Design the front half of the torso cover for a 1.2 m indoor robot. A rear half closes against it in the plane of the torso's upright axis. 100 a year.

Heights are from the ground, widths and depths from that axis.

- It stands over a deck at 236. A round neck, 94 across, starts at 841.
- Shoulder joints come out at each side at 730 high; their round covers, 46 in radius, start 168.5 out.
- Inside: a shoulder plate 159 out, at 690 to 695, and a camera 180 x 35, centred at 668, its front 90 forward. The camera's surround needs a 256 x 94 window with 46 corners.
- Three hoops inside carry the shell, at 330, 550 and 805. The lower two have 5.8 mm pegs, 4.9 long, at both side edges, at 337 and 557.
- Visible, wiped clean, pushed by hand.

A large, smooth, visible shell at 100 a year points to vacuum forming: ABS with a 3 mm wall, routed and painted. The sheet thins as it is drawn. Low on the torso the half shell is 208 mm wide but 317 mm round, so a 3 mm wall takes 3 x 317 / 208 = 4.6 mm, and the sheet is 5 mm. The sections are ellipses split at their widest plane, so the half shell has no undercut toward the tool. The same outline also suits the rear half, so one tool can form both.

The shell runs from 237 to 839 mm, 1 mm over the deck and 2 mm under the neck. It swells to 184 mm half width at the shoulders and is cut square at 167 mm, just inside the shoulder covers. At the middle of the camera it is 108 mm deep, which leaves 18 mm for the surround. At the camera's ends it is only about 90 mm deep, level with the camera's front, so there the surround stands a few millimetres proud of the shell.

The hoops' height must not depend on a bonding jig. So 6 mm seats are routed into the inside of both edges at 337 and 557 mm. They bite 1.2 mm into the wall and leave 1.8 mm at the edge, and 1.5 mm where the wall curves in behind it, so nothing shows outside. The drawn wall can be thinner near the edges, so it is measured there on the first shell before the seats are routed. The edge stops 0.25 mm short of the split plane.

The part in CadQuery (millimetres):

```python
"""Torso front."""

import math
import cadquery as cq

FORMED = 3  # wall of the vacuum-formed covers
SEAM = 0.5  # gap between two formed halves
TORSO = [(237, 121, 114), (295, 110, 104), (335, 104, 98), (394, 100, 95), (454, 106, 96), (526, 120, 100), (588, 139, 105), (622, 150, 107), (661, 162, 108),
         (685, 170, 107), (707, 180, 105), (730, 184, 102), (753, 179, 97), (776, 167, 90), (793, 148, 81), (807, 127, 72), (818, 103, 64), (829, 73, 54), (839, 47, 45)]
TORSO_FOOT, TORSO_TOP = TORSO[0][0], TORSO[-1][0]
SHOULDER_CUT = 167  # the torso is cut square here for the shoulders
CHEST_W, CHEST_H, CHEST_R, CHEST_Z = 256, 94, 46, 668  # chest window
MOUNT_Z = (330, 550)
MOUNT_H = 28
PEG_D, PEG_BITE, PEG_L = 6, 1.2, 5.5  # seats routed inside the shells' edges, which set the hoops' height


def stations(rows, count):
    """Rows at even steps on curves through the given ones, so that a loft through them doesn't bulge."""
    steps = [math.hypot(b[0] - a[0], max(abs(v - u) for u, v in zip(a[1:], b[1:]))) for a, b in zip(rows, rows[1:])]
    rates = [[(v - u) / h for u, v in zip(a, b)] for a, b, h in zip(rows, rows[1:], steps)]
    slopes = [rates[0], *([2 * p * q / (p + q) if p * q > 0 else 0 for p, q in zip(a, b)] for a, b in zip(rates, rates[1:])), rates[-1]]
    out = []
    for i in range(count):
        s, k = i * sum(steps) / (count - 1), 0
        while k < len(steps) - 1 and s > steps[k]:
            s, k = s - steps[k], k + 1
        t, h = s / steps[k], steps[k]
        out.append([(1 + 2 * t) * (1 - t) ** 2 * a + t * (1 - t) ** 2 * h * p + t * t * (3 - 2 * t) * b + t * t * (t - 1) * h * q
                    for a, b, p, q in zip(rows[k], rows[k + 1], slopes[k], slopes[k + 1])])
    return out


def trunk(wall=0):
    """The torso's body less a wall; it runs a little past foot and top, where the shells are trimmed."""
    rows = stations(TORSO, 36)
    rows = [[TORSO_FOOT - 14, rows[0][1] + 3, rows[0][2] + 3], *rows, [TORSO_TOP + 5, rows[-1][1] - 13, rows[-1][2] - 5]]
    sections = []
    for k, row in enumerate(rows):
        below, above = rows[max(k - 1, 0)], rows[min(k + 1, len(rows) - 1)]
        radii = [row[i] - wall * min(2.6, math.hypot(1, (above[i] - below[i]) / (above[0] - below[0]))) for i in (1, 2)]
        sections.append(cq.Wire.makeEllipse(*radii, cq.Vector(0, 0, row[0]), cq.Vector(0, 0, 1), cq.Vector(1, 0, 0)))
    return cq.Workplane(obj=cq.Solid.makeLoft(sections))


cavity = trunk(FORMED)


def peg_seats(*levels):
    """x and z of the seats for the mounts' pegs, in both edges of a shell."""
    seats = []
    for z in [level + MOUNT_H / 4 for level in levels]:
        ray = cq.Edge.makeLine(cq.Vector(0, 0, z), cq.Vector(-300, 0, z))
        inside = round(ray.intersect(cavity.val()).Edges()[0].Length(), 1)
        seats += [(s * (inside + PEG_BITE - PEG_D / 2), z) for s in (-1, 1)]
    return seats


trim = (
    cq.Workplane("XY", origin=(0, -(SEAM / 2 + 100), TORSO_FOOT))
    .box(2 * SHOULDER_CUT, 200, TORSO_TOP - TORSO_FOOT, centered=(True, True, False))
)

# a rounded bar from 30 off the torso's axis out through the front
chest = (
    cq.Workplane("XZ", origin=(0, -30, CHEST_Z))
    .rect(CHEST_W, CHEST_H)
    .extrude(100)
    .edges("|Y")
    .fillet(CHEST_R)
)

pegs = cq.Workplane("XZ").pushPoints(peg_seats(*MOUNT_Z)).circle(PEG_D / 2).extrude(PEG_L)

result = trunk().cut(cavity).intersect(trim).cut(chest).cut(pegs)
```
